- Turns the nose gear of a cargo drone: a link pulls on it, and it turns a shaft, which leans back 17 degrees from the vertical, by 30 degrees each way.
- Shaft: ground steel tube, 12 mm, with a 3 mm cross hole for a spring pin.
- Datum: the top of the lower bearing's flange, on which the arm rests. The pin's axis is 8 mm above it.
- The link's ball, 6 mm wide with a 3 mm bore, sits 25 mm from the shaft's axis with its underside 5 mm above the datum. An M3 x 10 screw holds it from above, in a thread in the arm: plywood lies 1 mm below the datum and leaves no room for a nut.
- Side walls stand 33.5 mm from the axis. Above, 52 mm is free to the upper bearing; a spacer tube fills what the arm leaves.
- Torque, straight ahead: 1.1 N m in normal use, 3.3 N m when the servo stalls at 2 N m. At full lock the link's lever on the servo shrinks from 15 to 9.2 mm, and a stall gives up to 5.2 N m.
- 200 a year. Dust and splashes.

At stall the link pulls hardest at full lock, with 2 N m / 9.2 mm = 217 N. Where the arm leaves the hub, 15 mm from the ball, that is 3.3 N m on a section about 16 mm wide and 4 mm thick: 19 MPa. Strength is no issue. What matters is that pin and screw holes do not wear loose, so I mill it from 6061-T6 and do not print it.

The hub is 20 mm across, which leaves 4 mm of wall round the shaft. It is 12 mm high so that the pin, at 8 mm, lies clear above the arm and can be driven out. The torque goes through the pin alone, at up to 5.2 N m / 12 mm = 433 N on each side of the shaft.

The arm tapers along tangents from the hub to an 8 mm eye. The eye is raised by 1 mm, to the ball's 5 mm, so the rod end can tilt without rubbing. Its end is 29 mm from the axis, 4.5 mm inside the wall.

The model, in CadQuery:

```python
"""Steering arm."""

import math
import cadquery as cq

LEAD_IN = 0.5  # chamfer at both ends of the shaft's bore
ARM_R = 25
ARM_BOSS = 1
ARM_TIP_R = 4
JOURNAL_D = 12
CROSS_PIN = 3
TILLER_D = 20
TILLER_H = 12
TILLER_T = 5
TILLER_PIN_Z = 8


def steering_arm_outline():
    sine = (TILLER_D / 2 - ARM_TIP_R) / ARM_R
    touch = lambda x, r, side: (x + r * sine, side * r * math.sqrt(1 - sine * sine))
    return (
        cq.Workplane("XY")
        .moveTo(*touch(0, TILLER_D / 2, 1))
        .threePointArc((-TILLER_D / 2, 0), touch(0, TILLER_D / 2, -1))
        .lineTo(*touch(ARM_R, ARM_TIP_R, -1))
        .threePointArc((ARM_R + ARM_TIP_R, 0), touch(ARM_R, ARM_TIP_R, 1))
        .close()
    )


arm = (
    steering_arm_outline()
    .extrude(TILLER_T - ARM_BOSS)
    .union(cq.Workplane("XY").circle(TILLER_D / 2).extrude(TILLER_H))
    .cut(cq.Workplane("XY").circle(JOURNAL_D / 2).extrude(TILLER_H))
    .edges("%CIRCLE")
    .filter(lambda e: e.IsClosed() and e.radius() < TILLER_D / 2)
    .chamfer(LEAD_IN)
)

tip = cq.Workplane("XY").center(ARM_R, 0)
arm = (
    arm.union(tip.circle(ARM_TIP_R).extrude(TILLER_T))
    .cut(tip.circle(1.5).extrude(TILLER_T))  # M3 thread, drawn plain: drill 2.5 and tap
    .cut(cq.Workplane("XZ").center(0, TILLER_PIN_Z).circle(CROSS_PIN / 2).extrude(TILLER_D, both=True))
)

result = arm
```
